At the lower end of a tap changer's upright glass-epoxy shaft, a tube of 108 mm outside and 88 mm bore, this part forms the bearing journal and lets oil into a suction pipe. Measured down from the tube's end, a fixed bronze bush of 40 mm bore has its thrust face at 57 mm, chamfered to 42 mm, and reaches to 82 mm; the stationary pipe, 18 mm outside and 13 mm bore, is lowered through the shaft from above and ends at 39 mm. The foot carries an estimated 53 kg and at most 1,330 N sideways from nine contact springs of 91 N and three cam rollers of 170 N, turns in steps of 36° in oil at up to 90 °C, and may not rise outside the tube, where live metal begins 55 mm above the end; 300 a year.

Every function lies on one axis, so the foot is turned from C45, with one cross hole drilled afterwards.

An 87.8 mm spigot, 20 mm long, is glued inside the tube and a 108 mm flange closes its end. Nothing climbs the outside, so the full 55 mm of shaft still insulates.

The journal is 39.92 mm across, 0.08 mm less than the bush. Over the 14 mm of plain length in contact, even the whole side load gives only 1,330 / (39.9 x 14) = 2.4 MPa. The 52 mm neck ends in a shoulder that carries the weight: 520 N / 738 mm² = 0.7 MPa.

The pipe stands still in a 19 mm bore while the shaft turns around it, and a cone at the top guides it in. A 10 mm hole goes right through the neck, 8 mm below the pipe's end. Its two mouths give 157 mm², more than the pipe's 133 mm², so they don't throttle the flow.

CAD program (OpenSCAD, mm):

```openscad
// Shaft foot.

$fn = 192;

BOTTOM_Z = 28;
BOSS_H = 34;
JOURNAL_D = 40;
SHAFT_D = 108;
SHAFT_BORE = 88;
SHAFT_Z0 = 123;
PIPE_Z0 = 84;
eps = 0.01;

// Points of an arc about c, from angle a0 to a1.
function arc(c, radius, a0, a1, n = 24) =
    [for (i = [0:n]) let (a = a0 + (a1 - a0) * i / n) c + radius * [cos(a), sin(a)]];

module shaft_foot_blank() {
    r = JOURNAL_D / 2 - 0.04;
    spigot = SHAFT_BORE / 2 - 0.1;
    thrust = BOTTOM_Z + BOSS_H + 4 - SHAFT_Z0;

    rotate_extrude()
        polygon(concat(
            [[9.5, thrust - 18], [r - 2, thrust - 18], [r, thrust - 15], [r, thrust], [26, thrust]],
            arc([26 + 3, -8 - 3], 3, 180, 90),
            [[SHAFT_D / 2, -8], [SHAFT_D / 2, 0], [spigot, 0]],
            arc([spigot - 4, 20 - 4], 4, 0, 90),
            [[16, 20], [9.5, 10]]
        ));
}

difference() {
    shaft_foot_blank();

    // lets the oil in to the suction pipe
    translate([0, 0, PIPE_Z0 - 8 - SHAFT_Z0])
        rotate([0, 90, 0])
            cylinder(d = 10, h = 52 + 2 * eps, center = true);
}
```
